- Keeps dust and splashes (IP54) out of a robot joint, between its metal housing and a plastic lid.
- The housing is a Ø150 cylinder whose open end is cut at 15°, so its rim is an ellipse. The rim is about 3 to 4 mm wide and powder coated, not machined flat afterwards.
- The lid stops 2.7 mm above the rim where it presses on the seal. A lip on the lid surrounds the seal, 74.6 mm from the cylinder's axis.
- Only six M3 screws at 0.4 N m hold the lid, so it can't press hard.
- The lid comes off for repairs and goes back on with the same seal.
- 6,000 a year.

Six small screws and a flexible lid rule out solid rubber, which would bow the lid between them. Closed-cell foam seals with little force and follows an uneven coated rim.

The sheet is 4 mm thick and is squeezed to 2.7 mm, by a third. That takes up waviness without crushing the cells flat, so the seal can be used again.

Seen square to the rim, the outline is an ellipse with half axes of 76.8 and 74.5 mm. It is shifted by 0.4 mm, because the lid's lip runs along the cylinder's axis and not square to the slanted rim. It thus drops inside the lip with little play and needs no glue to stay in place.

A ring 4 mm wide covers the rim and hangs slightly inwards, where it touches nothing. Narrower foam would twist in the hand. A steel-rule die cuts it from sheet and costs little.

The part in CadQuery (millimetres):

```python
"""Large lid gasket, before it is squeezed. Here z is square to the slanted rim, x points to the rim's high side, and the origin is where the cylinder's axis meets the rim."""

import math
import cadquery as cq

GASKET, GASKET_SET, GASKET_WIDE, GASKET_INSET = 4, 2.7, 4, 0.5  # closed-cell foam, squeezed by a third

r = 75  # barrel radius
slant = 15  # slant of the rim


def slope(degrees):
    return math.tan(math.radians(degrees))


short, lean = r - GASKET_INSET, GASKET_SET / 2 * slope(slant)
long = short / math.cos(math.radians(slant)) - lean

gasket = (
    cq.Workplane("XY")
    .center(lean, 0)
    .ellipse(long, short)
    .ellipse(long - GASKET_WIDE, short - GASKET_WIDE)
    .extrude(GASKET)
)

result = gasket
```
